- The piece is the filling mouth of a spirit lamp's urn, and holds the tube that spirit is poured through.
- Datum: top of the deck, on the mouth's vertical axis.
- Deck: 1 mm brass sheet with a 21 mm hole, flat to about 24 mm across, then sloping down.
- Above: a screw cap, 24 mm across, with an M18 × 1 thread 5.5 mm long. It seats 4 mm above the datum.
- Below: a tube of 10 mm outside and 9 mm inside diameter hangs on an axis 3 mm behind the mouth's. Its upper end is 5.5 mm below the datum and must be located there, since the tube's lower end sets the spirit level.
- Joints to deck and tube must be airtight and stand later brazing nearby.
- Needed: 300 a year.

The mouth has to seal to the deck, take the cap and fix the tube's height, so I make it a cup with a floor. It is turned from brass C360 bar, and the offset socket is drilled on the mill.

A 20.9 mm spigot enters the deck's hole with 0.1 mm for silver solder and reaches 7.5 mm down. Above the deck is a 26 mm ring with a round bead, 27.4 mm across, whose flat top seats the cap.

The M18 × 1 thread is 7 mm deep, 1.5 mm more than the cap's, so the cap seats before it runs out of thread. The wall outside the thread is 1.45 mm.

The floor is 3 mm thick. From below it has a 10.1 mm socket, 2 mm deep, and then a 9 mm hole. The 1 mm left above the socket is a shoulder that the tube butts against, and the bore runs through without a step.

The part in CadQuery (millimetres):

```python
"""Neck ring."""

import cadquery as cq

SOLDER_GAP = 0.1  # on a diameter
NECK_D, NECK_H, NECK_BEAD_D, NECK_BEAD_R = 26, 4, 27.4, 1.5
NECK_THREAD_D, NECK_PITCH, NECK_SPIGOT_D, NECK_SPIGOT_L = 18, 1, 21, 7.5  # M18 x 1
NECK_THREAD_L, NECK_CUP_H, DIP_SOCKET_L = 7, 8.5, 2  # the neck is a cup, with the filler tube in its floor
DIP_D, DIP_WALL, DIP_Y = 10, 0.5, 3  # the filler tube stands behind the mouth's axis, towards +y


def barrel(d, z0, z1, y=0):
    """A cylinder parallel to the z axis."""
    return cq.Workplane("XY", origin=(0, y, z0)).circle(d / 2).extrude(z1 - z0)


bead_x = NECK_BEAD_D / 2 - NECK_BEAD_R
bead = (
    cq.Workplane("XZ")
    .moveTo(0, NECK_H - 2 * NECK_BEAD_R)
    .lineTo(bead_x, NECK_H - 2 * NECK_BEAD_R)
    .threePointArc((NECK_BEAD_D / 2, NECK_H - NECK_BEAD_R), (bead_x, NECK_H))
    .lineTo(0, NECK_H)
    .close()
    .revolve(360, (0, 0, 0), (0, 1, 0))
)

neck = (
    barrel(NECK_SPIGOT_D - SOLDER_GAP, -NECK_SPIGOT_L, 0)
    .union(barrel(NECK_D, 0, NECK_H - NECK_BEAD_R))
    .union(bead)
    .cut(barrel(NECK_THREAD_D - NECK_PITCH, NECK_H - NECK_CUP_H, NECK_H))
    .cut(barrel(NECK_THREAD_D, NECK_H - NECK_THREAD_L, NECK_H))
    .cut(barrel(DIP_D + SOLDER_GAP, -NECK_SPIGOT_L, DIP_SOCKET_L - NECK_SPIGOT_L, DIP_Y))
    .cut(barrel(DIP_D - 2 * DIP_WALL, -NECK_SPIGOT_L, 0, DIP_Y))
)

result = neck
```
